In each of a robot's two shoulder drives, this gear takes the motor's torque from a 39-tooth pinion of module 2.5, 150 mm away, to the reducer's input shaft, at up to 2,275 rpm and 237 N m, in oil. Heights are from the shaft's shoulder: the seat is 40 mm in diameter with a round-ended 12 × 8 × 36 mm key, 3.5 mm proud of the shaft, and a circlip at 40; the reducer's face lies at 16, with a 70 mm hole round the shaft; the pinion's teeth cover 20 to 46; bosses of the gear cover hang down to 48. Three M6 screws on a 76 mm circle hold the shaft's bearing from below, their heads and 18 mm washers reach down to 42.4, and they must be fitted with the gear already in place. 1,200 are made a year.

The centre distance fixes 81 teeth, for a step of 81 / 39. The pitch line runs at 24 m/s, so the wheel is 16MnCr5: turned, hobbed, case-hardened to 60 HRC, then ground in the bore and, from it, on the flanks.

The teeth are 24 mm wide, from 21 to 45. That leaves 5 mm to the reducer's face and 3 mm to the bosses. The 56 mm hub drops into the reducer's 70 mm hole, which gives the full 40 mm of length on the shaft without raising the teeth.

The bearing's screw heads would foul a flat wheel, so the upper side is dished 5 mm deep over 170 mm, and the heads clear it by 2.4 mm. Three 19 mm holes in the 19 mm web let the washers and a key through.

At 237 N m the key carries 11.9 kN on about 84 mm², or 141 MPa, which is moderate for this steel.

The part in CadQuery (millimetres):

```python
"""Shoulder wheel. Its z = 0 is the shaft's shoulder.

MOTOR_BOSS_Z, SPUR_Z and WHEEL_Z count from the face that the reducer is bolted to, 46 below the shoulder.
"""

import math
import cadquery as cq

LEAD_IN = 1
MODULE, BACKLASH = 2.5, 0.1
ARM_WHEEL_TEETH = 81


def polar(r, angle):
    return (r * math.cos(math.radians(angle)), r * math.sin(math.radians(angle)))


def tip(teeth):
    return MODULE * (teeth + 2)


def tooth_gaps(teeth, z0, z1):
    """Involute gaps of 20 degrees, to be cut from a blank; a tooth stands on +X."""
    pitch_r, angle = MODULE * teeth / 2, math.radians(20)
    base, root, top = pitch_r * math.cos(angle), pitch_r - 1.25 * MODULE, pitch_r + 1.1 * MODULE

    def half(r):
        roll = math.acos(min(base / r, 1))
        return math.degrees((math.pi * MODULE / 2 - BACKLASH) / (2 * pitch_r) + math.tan(angle) - angle - math.tan(roll) + roll)

    radii = (root, pitch_r, top)
    gaps = cq.Workplane("XY", origin=(0, 0, z0)).circle(top + MODULE).moveTo(*polar(root, -half(root)))
    for k in range(teeth):
        a = 360 * k / teeth
        rise, fall = [polar(r, a - half(r)) for r in radii], [polar(r, a + half(r)) for r in radii[::-1]]
        if k:
            gaps = gaps.lineTo(*rise[0])
        gaps = gaps.threePointArc(rise[1], rise[2]).lineTo(*fall[0]).threePointArc(fall[1], fall[2])
    return gaps.close().extrude(z1 - z0)


GEAR_WIDTH = 24
MOTOR_BOSS_Z = 94
SPUR_Z = MOTOR_BOSS_Z - 3 - GEAR_WIDTH  # the shoulder's teeth run under the cover's bosses
WHEEL_Z, WHEEL_BORE, WHEEL_HUB, WHEEL_KEY, WHEEL_KEYWAY = 46, 40, 40, (12, 8, 36), 23.8
WHEEL_RIM = SPUR_Z - WHEEL_Z
WHEEL_TOP = WHEEL_RIM + GEAR_WIDTH

bore_r, hub_r, recess_r, tip_r = WHEEL_BORE / 2, 56 / 2, 170 / 2, tip(ARM_WHEEL_TEETH) / 2

# turned blank, with its proud corners chamfered
wheel = (
    cq.Workplane("XZ")
    .polyline([
        (hub_r - LEAD_IN, 0), (hub_r, LEAD_IN),
        (hub_r, WHEEL_RIM),
        (tip_r - LEAD_IN, WHEEL_RIM), (tip_r, WHEEL_RIM + LEAD_IN),
        (tip_r, WHEEL_TOP - LEAD_IN), (tip_r - LEAD_IN, WHEEL_TOP),
        (recess_r + LEAD_IN, WHEEL_TOP), (recess_r, WHEEL_TOP - LEAD_IN),
        (recess_r, WHEEL_HUB),
        (bore_r + LEAD_IN, WHEEL_HUB), (bore_r, WHEEL_HUB - LEAD_IN),
        (bore_r, LEAD_IN), (bore_r + LEAD_IN, 0),
    ])
    .close()
    .revolve(360, (0, 0, 0), (0, 1, 0))
)

wheel = wheel.cut(tooth_gaps(ARM_WHEEL_TEETH, WHEEL_RIM, WHEEL_TOP))

# keyway
wheel = wheel.cut(
    cq.Workplane("XY").box(WHEEL_KEYWAY, WHEEL_KEY[0], WHEEL_HUB, centered=(False, True, False))
)

# holes for the keeper screws
wheel = wheel.cut(
    cq.Workplane("XY", origin=(0, 0, WHEEL_RIM))
    .polarArray(76 / 2, 60, 360, 3)
    .circle(19 / 2)
    .extrude(WHEEL_HUB - WHEEL_RIM)
)

result = wheel
```
